This spool carries one coil of a guitar-type pickup: 5,000 turns of 0.05 mm enamelled wire. An M4 pole screw comes along its axis from the front, through a plate on which the spool's front face rests, and reaches 9 mm into it. An 8 by 3 mm disc magnet lies on the axis behind the screw, with its front face 9.5 mm from the plate. The spool sits in a cup with room 16 mm across and 11.7 mm deep. The cup's floor has two 1.6 mm holes, 6 mm to each side of the axis, for solder pins 1 mm in diameter. The wire's ends are soldered to these pins, which also stop the spool turning as the pole screw is driven. Eight are needed a year.

Soldering decides the material: the pins get hot while they sit in the spool. Phenolic laminate bears that, where a printed thermoplastic would let them loosen. It also turns and taps cleanly, and eight a year suit the lathe.

The spool is 11.5 mm long with 15 mm cheeks, just inside the cup. Its core is 8 mm in diameter, which leaves 2 mm of wall round the M4 thread. Between the cheeks 7.9 mm is left for the wire.

The front cheek is only 0.8 mm thick, to save winding room. The rear one is 2.8 mm, because it does three jobs. It grips the pins in 0.95 mm holes as a press fit, it sinks the magnet 2 mm to bring it within 0.5 mm of the pole screw, and it leads the fine wire out through two 0.8 mm holes, each beside its pin.

The model, in FreeCAD:

```python
"""Pickup bobbin. Tapped M4 for the pole screw. The winding's ends come through the thick cheek, each beside its terminal."""

import FreeCAD as App
import Part
from FreeCAD import Vector

LEFT, RIGHT = -1, 1
SIDES = (LEFT, RIGHT)
PRINT_PLAY = 0.2
PICKUP_BOBBIN, PICKUP_CHEEK, MAGNET_SEAT = (15, 8, 11.5), 2.8, 2  # flange, tube, length; the thick cheek carries terminals and magnet
TERMINAL_PITCH = 12
TERMINAL_HOLE = 0.95
WIRE_HOLE = 0.8
WIRE_HOLES = ((-5.5, 3), (4.5, 2.5))
CHEEK = 0.8
MAGNET_D = 8


def bobbin(flange, tube, length, bore, last_cheek=CHEEK):
    first = Part.makeCylinder(flange / 2, CHEEK)
    core = Part.makeCylinder(tube / 2, length - last_cheek - CHEEK, Vector(0, 0, CHEEK))
    last = Part.makeCylinder(flange / 2, last_cheek, Vector(0, 0, length - last_cheek))
    body = first.multiFuse([core, last]).removeSplitter()
    return body.cut(Part.makeCylinder(bore / 2, length))


def hole(diameter, depth, x=0, y=0):
    """A cutter that goes down from the top of the thick cheek."""
    return Part.makeCylinder(diameter / 2, depth, Vector(x, y, PICKUP_BOBBIN[2] - depth))


TERMINALS = [(s * TERMINAL_PITCH / 2, 0) for s in SIDES]

holes = [hole(MAGNET_D + PRINT_PLAY, MAGNET_SEAT)]
holes += [hole(TERMINAL_HOLE, PICKUP_CHEEK, x, y) for x, y in TERMINALS]
holes += [hole(WIRE_HOLE, PICKUP_CHEEK, x, y) for x, y in WIRE_HOLES]

spool = bobbin(*PICKUP_BOBBIN, 4, PICKUP_CHEEK)
for cutter in holes:
    spool = spool.cut(cutter)

result = spool.removeSplitter()
Part.show(result)
```
